Design the earthed screen that keeps mains pickup out of a 130 x 135 mm amplifier board, which must resolve 100 pA in a rack instrument at 15 to 35 °C; it carries only its own weight, and 100 are needed a year. From the board's centre on the bare aluminium floor (X right, Y rearward, Z up), M3 studs stand 6 mm high at X ±76.5, Y ±55, trimmers to be turned with the screen on lie at (22, -46.5) and (-35, -38.5), and neighbours leave X -88 to 87, Y -88 to 98 and Z to 81. It must lift off over plugged leads: forward, a 20 mm ribbon at X -37, Z 22 and 3 mm leads at X -3, 17 and 56, up to Z 32; rearward, three 2.5 mm coaxial leads from X 17, 30 and 43, climbing from Z 17.

Lifting off over plugged leads rules out closed holes, so every lead passes a notch that is open at the floor. The three single leads get notches 10 wide and 38 high, the ribbon one of 27 x 27, and the coaxial leads share one of 35 x 32. A rubber grommet strip, pushed over each notch's cut edge before the screen goes on, keeps the sheet from chafing the leads. It takes 1 mm off each side and the top, which leaves 8 x 37, 25 x 26 and 33 x 31, still enough for every lead.

The screen is a box 140 x 145 x 44 mm, laser cut and bent from one sheet, which needs no die at 100 a year. It carries no load, so 1 mm is enough, and 5052-H32 takes the 1 mm inside radius. The skirts clear the board by 4 mm all round.

Two feet, 12 mm wide, sit bare on the floor and earth the screen. The front and rear skirts stop 0.3 mm above the floor, so they can't hold the feet off it. Four bends lie between the left and right studs, so the M3 holes are 4 mm to absorb their error. Two 5 mm holes in the top let a screwdriver reach the trimmers.

The model, in build123d:

```python
"""Shield."""

from build123d import *

T = 2
LOOSE_M3 = 4  # M3 holes whose place depends on a bend
SUPPLY_AT = (58, 26)
SUPPLY_PORTS = {"ac": (8, 42), "logic": (24, 82), "amplifier": (46, 82)}
LOGIC_AT = (-112, 158)
LOGIC_PORTS = {"power": (106, 8), "display": (28, 9), "input": (122, 32), "control": (26, 131)}
INPUT_AT, INPUT_SIZE = (45, 175), (130, 135)
INPUT_PORTS = {"logic": (28, 9), "power": (62, 8), "meter": (82, 8), "calibration": (121, 48), "station 1": (108, 128), "station 2": (95, 128), "centre": (82, 128)}
TRIMMERS, TRIMMER_HOLE = {"meter": (87, 21), "span": (30, 29)}, 5  # their screws, under holes in the shield
SHIELD_AT = (INPUT_AT[0] + INPUT_SIZE[0] / 2, INPUT_AT[1] + INPUT_SIZE[1] / 2)
SHIELD, SHIELD_H, SHIELD_T, SHIELD_SEAM, SHIELD_FOOT, SHIELD_PITCH = (140, 145), 44, 1, 0.3, 12, (153, 110)
SHIELD_HOLES = [(x - INPUT_SIZE[0] / 2, y - INPUT_SIZE[1] / 2) for x, y in TRIMMERS.values()]
SUPPLY, LOGIC, INPUT = [{name: Vector(at) + Vector(port) for name, port in ports.items()} for at, ports in ((SUPPLY_AT, SUPPLY_PORTS), (LOGIC_AT, LOGIC_PORTS), (INPUT_AT, INPUT_PORTS))]
CUPS = ("station 1", "station 2", "centre")
LEAD_NOTCH, RIBBON_NOTCH, CUP_NOTCH, NOTCH_R = (10, 38), (27, 27), (35, 32), 4  # open below, so the shield goes on and off over the plugged leads
NOTCHES = {size: [(INPUT[name].X - SHIELD_AT[0], side) for name in ports] for size, side, ports in (
    (LEAD_NOTCH, -1, ["power", "meter", "calibration"]), (RIBBON_NOTCH, -1, ["logic"]), (CUP_NOTCH, 1, [CUPS[1]]))}
X, Y, Z = Vector(1, 0, 0), Vector(0, 1, 0), Vector(0, 0, 1)
DOWN = (Align.CENTER, Align.CENTER, Align.MAX)


def front(at=(0, 0), y=0):
    """A place at (x, z) and depth y, facing the operator."""
    return Pos(at[0], y, at[1]) * Rot(90, 0, 0)


def fold(root, out, up, width, height, t=T):
    """A square bend and its leg: it leaves the sheet's outer face at root along out, and rises along up."""
    with BuildPart() as p:
        with BuildSketch(Plane(root, out, out.cross(up))):
            with BuildLine():
                Polyline((2 * t, 2 * t), (2 * t, height), (t, height), (t, 2 * t))
                RadiusArc((t, 2 * t), (0, t), t)
                Line((0, t), (0, 0))
                RadiusArc((0, 0), (2 * t, 2 * t), -2 * t)
            make_face()
        extrude(amount=width / 2, both=True)
    return p.part


def notch(size, more=0):
    """An arch that stands on y = 0."""
    with BuildSketch() as s:
        Rectangle(size[0] + 2 * more, size[1] + more, align=(Align.CENTER, Align.MIN))
        fillet(s.vertices().group_by(Axis.Y)[-1], NOTCH_R + more)
    return s.sketch


def notch_places(size):
    """The feet of the notches of one size, in the middle of the shield's skirts."""
    return [front((x, 0), side * (SHIELD[1] - SHIELD_T) / 2) for x, side in NOTCHES[size]]


(w, d), t = SHIELD, SHIELD_T
with BuildPart() as p:
    with Locations((0, 0, SHIELD_H)):
        Box(w - 4 * t, d - 4 * t, t, align=DOWN)
    for s in (-1, 1):
        add(fold((s * (w / 2 - 2 * t), 0, SHIELD_H), X * s, -Z, d - 5 * t, SHIELD_H - 2 * t, t))
        add(fold((s * (w / 2 - t), 0, 2 * t), -Z, X * s, d - 5 * t, SHIELD_FOOT + t, t))
        add(fold((0, s * (d / 2 - 2 * t), SHIELD_H), Y * s, -Z, w - 5 * t, SHIELD_H - SHIELD_SEAM, t))
    with GridLocations(*SHIELD_PITCH, 2, 2):
        Hole(LOOSE_M3 / 2, t)
    with Locations(*[(*at, SHIELD_H) for at in SHIELD_HOLES]):
        Hole(TRIMMER_HOLE / 2, t)
    for size in NOTCHES:
        with BuildSketch(*notch_places(size)):
            add(notch(size))
        extrude(amount=t, both=True, mode=Mode.SUBTRACT)

result = p.part
```
